A 21 kg sewing head stands loose on a table on four of these feet, so we need 4,800 a year. Each one fits a hole of 8 mm in a steel plate 4 mm thick; the plate's ear is rounded to a radius of 10 mm or more about that hole. The plate's underside must stand 17 mm above the table.

A foot carries about 52 N at rest, and up to roughly 200 N while the operator pulls the pedal chain. The machine shakes at 100 Hz, and as little of that as possible should reach the table. Expect oil drips and lint. Feet must go in by hand, without tools, and stay in when the head is lifted.

Oil rules out natural rubber, so the foot is nitrile, 60 Shore A, pressed in a shut mould. Two side jaws form the neck.

The body is 17.7 mm high and spreads from 19 mm under the plate, within the 20 mm ear, to 34 mm on the table. A hollow from below, 11 deep, takes rubber out of the middle and softens it. About 330 mm² of rubber carries the load. With a modulus near 4 MPa the stiffness is 4 × 330 / 17.7 = 75 N/mm. Four feet under 21 kg then resonate at about 19 Hz, well below 100. At 200 N a foot sinks about 2.7 mm; both figures need a test.

The head's weight alone sinks a foot by 52 / 75 = 0.7 mm, which brings the plate to 17 mm above the table. A body only 17 mm high would leave it at 16.3 mm.

On top, an 8 mm neck fills the 4 mm plate, and a barb of 9.6 mm snaps through the hole. It tapers to 6 mm so that a thumb can start it.

The part in FreeCAD (millimetres):

```python
"""Isolator."""

import FreeCAD as App
import Part
from FreeCAD import Vector

FOOT_H, BOTTOM_T = 17.7, 4  # the head's weight sinks the body to 17

top = FOOT_H + BOTTOM_T  # a barb buttons it into the steel plate

# half section of (radius, z) corners
section = [
    (6, 0),
    (17, 0),
    (17, 2),
    (12, 5),
    (9.5, FOOT_H),
    (4, FOOT_H),
    (4, top),
    (4.8, top),
    (3, top + 3),
    (0, top + 3),
    (0, 11),
    (4.5, 11),
    (6, 0),
]
face = Part.Face(Part.makePolygon([Vector(x, 0, z) for x, z in section]))
result = face.revolve(Vector(0, 0, 0), Vector(0, 0, 1), 360)

# rounded corners
for x, z, r in ((17, 2, 1), (12, 5, 2), (9.5, FOOT_H, 2), (4.5, 11, 2)):
    edges = [
        e
        for e in result.Edges
        if isinstance(e.Curve, Part.Circle)
        and abs(e.Curve.Radius - x) < 1e-4
        and abs(e.Curve.Center.z - z) < 1e-4
    ]
    result = result.makeFillet(r, edges)

Part.show(result)
```
